By hand, often wet or gloved, an electrician turns this nut with up to 5 Nm to clamp a cable of 6 to 15 mm in a plug. It runs on a plastic neck with a 43 x 2 mm thread, which ends 17 mm ahead of the neck's end face at a 50 mm bead. With the nut home against that end face, take the face as datum and measure backwards. A clamping basket, 37.2 mm across, sits in the nut with its back at 8 mm. The nut must push it forward with about 610 N while turning freely on it, and draw it back when slackened, by four sprung hooks that reach 39.6 mm across and face forward at 1.5 mm. Thick cables leave the nut 9 mm short of home. The plug is used outdoors, and 300,000 nuts are made a year.

Nothing live touches the nut, so plain PA6 will do, injection moulded with its thread.

A 3.5 mm end wall pushes the basket, and its 17 mm hole passes the thickest cable. Just behind the thread a low bead narrows the bore to 38.6 mm. The basket's hooks snap past it and are caught 0.5 mm deep, yet the nut still turns on them. The bead is low enough to strip off the mould's core.

The thread is 16.5 mm long. On a 15 mm cable 7.5 mm is still engaged, nearly four turns. A 2 mm pitch on this diameter climbs at under 1 degree, far below the friction angle, so the nut stays tight.

The outside widens to about 52 mm, so 5 Nm asks for roughly 100 N on each side. Five V-shaped flutes and rows of dots 0.25 mm high give wet fingers a hold. Ten notches in the rim keep the nut from turning while the thread core unscrews.

CAD program (build123d, mm):

```python
"""Gland nut. X runs forward from its back face, and the neck's end face, the brief's datum, is at x = 11.5.

Only NECK_X and NUT_X are places along the whole plug.
"""

from build123d import *

PLAY = 0.2
COLLAR_R = 27.5
DOT_R, DOT_H, DOT_ROW = 0.8, 0.25, 1.6  # grip dots: ball radius, height, distance of the staggered rows
NECK_X = -94
NUT_X, NUT_L = -105.5, 28
NUT_ROWS = [(-1, 0, 22.1), (14, 0, 24.3), (29, 0, 26.1)]
NUT_EDGES = [(0, 19.3, 1.5), (7, 27), (25.5, 27), (27, 25.4), (27, 24.8), (NUT_L, 24.6)]  # back chamfer and front step
FLUTE_FLOOR = [(-20, 21.3), (NUT_L, 24)]
FLUTES, FLUTE_TIP, FLUTE_W, FLUTE_SPREAD = 5, 25, 29, 1.05  # spread: degrees a side for each mm from the tip
RIM_NOTCHES, RIM_NOTCH_W, RIM_NOTCH_R = 10, 6, 22.5
GLAND_THREAD = 43
END_WALL = 3.5
ENTRY_R = 8.5
NUT_BORE_R = 19.9
THREAD_END = NECK_X - NUT_X
CATCH_X, CATCH_R = 10, 19.3  # a bead in the nut, by which it draws the basket back
CATCH = [(THREAD_END, CATCH_R + 0.3), (THREAD_END - 0.3, CATCH_R), (CATCH_X + 0.8, CATCH_R), (CATCH_X, NUT_BORE_R + PLAY)]


def outline(points, plane=Plane.XZ):
    """A closed sketch; a third number rounds that corner."""
    with BuildSketch(plane) as sketch:
        Polygon(*[p[:2] for p in points], align=None)
        for u, v, radius in (p for p in points if len(p) == 3):
            fillet(sketch.vertices().sort_by_distance((u, v, 0))[0], radius)
    return sketch.sketch


def turned(points, z=0, mode=Mode.ADD):
    """Revolves (x, radius) points about an axis along X at height z."""
    return revolve(outline(points, Plane.XZ.shift_origin((0, 0, z))), Axis((0, 0, z), (1, 0, 0)), mode=mode)


def both_sides(points):
    """A sketch that is symmetric about X, from the (x, y) points of one side, front to back."""
    return outline([*points, *((x, -y) for x, y in reversed(points))], Plane.XY)


def around(count, start=0):
    return [Rot(X=start + 360 * k / count) for k in range(count)]


def rib(points, back_w, front_w):
    """A side outline of (x, radius) points, as a bar whose width tapers along X."""
    with BuildPart() as part:
        extrude(outline(points), COLLAR_R, both=True)
        plan = both_sides([(max(p[0] for p in points), front_w / 2), (min(p[0] for p in points), back_w / 2)])
        extrude(plan, 2 * COLLAR_R, both=True, mode=Mode.INTERSECT)
    return part.part


def oblong(back, front, inner, outer):
    return [(back, inner), (front, inner), (front, outer), (back, outer)]


def lofted(rows, sunk=0):
    """A smooth solid through round sections (x, height of the centre, radius)."""
    with BuildPart() as part:
        for x, centre, radius in rows:
            with BuildSketch(Plane((x, 0, centre), x_dir=(0, 0, 1), z_dir=(1, 0, 0))):
                Circle(radius - sunk)
        loft()
    return part.part


def dot_row(skin, x, angles):
    """Places for the balls of a row of grip dots, at angles from the underside."""
    low, high = sorted(p.Z for p, _ in skin.find_intersection_points(Axis((x, 0.01, 0), (0, 0, 1))))
    return [Pos(x, 0, (high + low) / 2) * Rot(X=a) * Pos(0, 0, DOT_R - DOT_H - (high - low) / 2) * Rot(Y=-90) for a in angles]


thread_r = GLAND_THREAD / 2
skin, dots = lofted(NUT_ROWS), []
for row in range(13):
    x = 5 + row * DOT_ROW
    half = 180 / FLUTES - 4 - FLUTE_SPREAD * (FLUTE_TIP - x)
    angles = [a for k in range(-7, 7) if abs(a := 5 * k + 2.5 * (row % 2)) < half]
    dots += dot_row(skin, x, [180 + 360 * (k + 0.5) / FLUTES + a for k in range(FLUTES) for a in angles])
with BuildPart() as flute:
    extrude(outline([(FLUTE_TIP - 11.5, 0), (-10, FLUTE_W / 2), (-10, -FLUTE_W / 2)], Plane.XY.offset(20)), 7, taper=-48)
    turned([(FLUTE_FLOOR[0][0], 0), *FLUTE_FLOOR, (NUT_L, 0)], mode=Mode.SUBTRACT)
with BuildPart() as part:
    # Inside: thread, the shoulder that meets the neck's end, and the basket's bead and seat
    turned([(0, ENTRY_R, 2), *NUT_EDGES, (NUT_L, thread_r), (THREAD_END, thread_r), *CATCH,
            (END_WALL, NUT_BORE_R, 1.2), (END_WALL, ENTRY_R)])
    with Locations(around(RIM_NOTCHES, 180 / RIM_NOTCHES)):
        add(rib(oblong(NUT_L - 1, NUT_L, RIM_NOTCH_R, COLLAR_R), RIM_NOTCH_W, RIM_NOTCH_W + PLAY), mode=Mode.SUBTRACT)
    add(skin, mode=Mode.INTERSECT)
    with Locations(around(FLUTES)):
        add(flute.part, mode=Mode.SUBTRACT)
    with Locations(dots):
        Sphere(DOT_R)

result = part.part
```
